Pairs of these end stops catch the carriage of a linear actuator when its control fails. Each pair meets about 1.5 J of moving mass at 250 mm/s while the motor keeps pushing with 1,000 N, and must stop it within 7 mm, before harder parts touch. Each fits a plain 6 mm hole, 4.5 mm deep, in an aluminium face, and meets a flat metal face, which is still 15.5 mm away after a normal limit stop and must not be touched then. A turning 12 mm screw runs alongside, its axis at least 14.5 mm from the hole's. Four go into each actuator, so 4,800 a year; they should be replaceable without tools.

A stop that gives too little hits hard, and one that gives too much lets the metal parts meet. In TPU of 95 Shore A, a body 13 mm in diameter and 15 mm long should squeeze about 4.5 mm, or 30 percent, with some 1.5 kN on each. That is an estimate to be tested, and it leaves 2.5 mm in hand. The body's edge stays at least 2 mm from the screw, with room to bulge.

At 4,800 a year a mould pays. The part is drawn along its axis with 1 degree of draft and parted at the shoulder. A 4 mm core, 12 mm deep, keeps the wall near 4.5 mm, so it cools without deep sinks.

The 6.1 mm stem presses into the 6 mm hole, and a 6.5 mm barb grips. It is 4 mm long, so the shoulder seats before the stem reaches the bottom.

The part in build123d (millimetres):

```python
"""Bumper. Its shoulder lies at z = 0, its barbed stem points up, and its nose is cored."""

from math import radians, tan
from build123d import *

EDGE = 0.3  # broken edges
LEAD_IN = 0.5  # from the stem's tip to the barb
BUMPER_D, BUMPER_L, BUMPER_CORE_D, BUMPER_CORE_L, BUMPER_DRAFT = 13, 15, 4, 12, 1
STEM_D = 6.1
STEM_L = 4
STEM_BARB_D = 6.5
STEM_BARB_L = 0.8
UP = (Align.CENTER, Align.CENTER, Align.MIN)
DOWN = (Align.CENTER, Align.CENTER, Align.MAX)

slope = tan(radians(BUMPER_DRAFT))
with BuildPart() as bumper:
    Cone(BUMPER_D / 2 - BUMPER_L * slope, BUMPER_D / 2, BUMPER_L, align=DOWN)
    Cylinder(STEM_D / 2, STEM_L, align=UP)
    with Locations((0, 0, STEM_L - LEAD_IN - STEM_BARB_L)):
        Cone(STEM_BARB_D / 2, STEM_D / 2, STEM_BARB_L, align=UP)
    fillet(bumper.edges().sort_by(Axis.Z)[0], 1)
    chamfer(bumper.edges().sort_by(Axis.Z)[-1], EDGE)
    with Locations((0, 0, -BUMPER_L)):
        Cone(BUMPER_CORE_D / 2, BUMPER_CORE_D / 2 - BUMPER_CORE_L * slope, BUMPER_CORE_L, align=UP, mode=Mode.SUBTRACT)

result = bumper.part
```
